Two aluminium tubes telescope to set the height of a body-worn strut. This part guides the inner tube at the mouth of the outer one.

- Outer tube: 28 mm outside, bored 25.8 mm for 20 mm from its mouth. A groove of 26.5 mm diameter lies 17.5 to 20.5 mm below the mouth.
- Inner tube: 24 mm outside, anodised, with a lead-in on its end. It is slid by hand and must not rattle much.
- A knock on the strut's head puts about 350 N sideways on the guide.
- At full length, a sleeve on the inner tube comes up against the guide's lower end, and must not push it out.
- It gets wet and dusty, and no one will grease it.
- It has to go in without tools or glue. 600 a year.

Acetal slides dry on anodised aluminium and hardly swells in rain. At 600 a year it is turned from tube, with seat, barb and bore in one chucking, then slit.

The body is 25.76 mm across and 20 mm long, to fill the bored mouth. A flange of 28 × 2 mm sits on the tube's rim and stops it going deeper. The bore is 24.25 mm, so the inner tube has 0.25 mm of play. A knock of 350 N on 24 × 20 mm is only 0.7 MPa.

To hold it in, the lower end has a barb of 26.4 mm that snaps into the groove. Six slits, 3 mm wide and 9 mm long, make fingers that can bend inward through the 25.8 mm bore. Once the inner tube is in, the fingers can't bend far enough to let go, so the sleeve can't push the bush out.

The model, in build123d:

```python
"""Guide bush. Its barbed fingers snap into the lower (outer) tube's groove, and the upper (inner) tube then keeps them there.
The fingers' ends are z = 0, and the outer tube's mouth is z = 20."""

from build123d import *

UP = (Align.CENTER, Align.CENTER, Align.MIN)
LEAD = 0.5  # lead-in chamfer
EDGE = 0.3  # broken edge
SEAT_PLAY = 0.04  # off the spigots that sit in bored seats
LOWER_D = 28
UPPER_D = 24
TUBE_SEAT = 25.8  # bored in both ends of the lower tube
FLANGE_T = 2
GUIDE_L, GUIDE_PLAY, FINGERS, FINGER_L, FINGER_GAP = 20, 0.25, 6, 9, 3
BARB_D = 26.4
BARB_L = 2.4


def shaft(*steps, z=0.0, lead=LEAD):
    """Cylinders (diameter, length) stacked up from z, both ends chamfered."""
    with BuildPart() as part:
        for d, length in steps:
            with Locations((0, 0, z)):
                Cylinder(d / 2, length, align=UP)
            z += length
        rims = part.edges().filter_by(GeomType.CIRCLE).sort_by(Axis.Z)
        chamfer([rims[0], rims[-1]], lead)
    return part.part


def bore(d, z0, z1, lead=EDGE, mouths=(0, 1)):
    """What a hole from z0 up to z1 takes away, with a lead-in at its open ends."""
    r, low, high = d / 2, lead * (0 in mouths), lead * (1 in mouths)
    corners = [(0, z0), (r + low, z0), (r, z0 + low), (r, z1 - high), (r + high, z1), (0, z1)]
    with BuildPart() as part:
        with BuildSketch(Plane.XZ):
            Polygon(*dict.fromkeys(corners), align=None)
        revolve(axis=Axis.Z)
    return part.part


size = TUBE_SEAT - SEAT_PLAY
with BuildPart() as part:
    add(shaft((size, GUIDE_L), (LOWER_D, FLANGE_T), lead=EDGE))
    with BuildSketch(Plane.XZ):
        Polygon((0, 0), (size / 2 - EDGE, 0), (BARB_D / 2, BARB_L / 2), (BARB_D / 2, BARB_L), (0, BARB_L), align=None)
    revolve(axis=Axis.Z)
    add(bore(UPPER_D + GUIDE_PLAY, 0, GUIDE_L + FLANGE_T, mouths=(1,)), mode=Mode.SUBTRACT)
    with PolarLocations(UPPER_D / 2, FINGERS):
        Box(LOWER_D - UPPER_D, FINGER_GAP, FINGER_L, align=UP, mode=Mode.SUBTRACT)

result = part.part
```
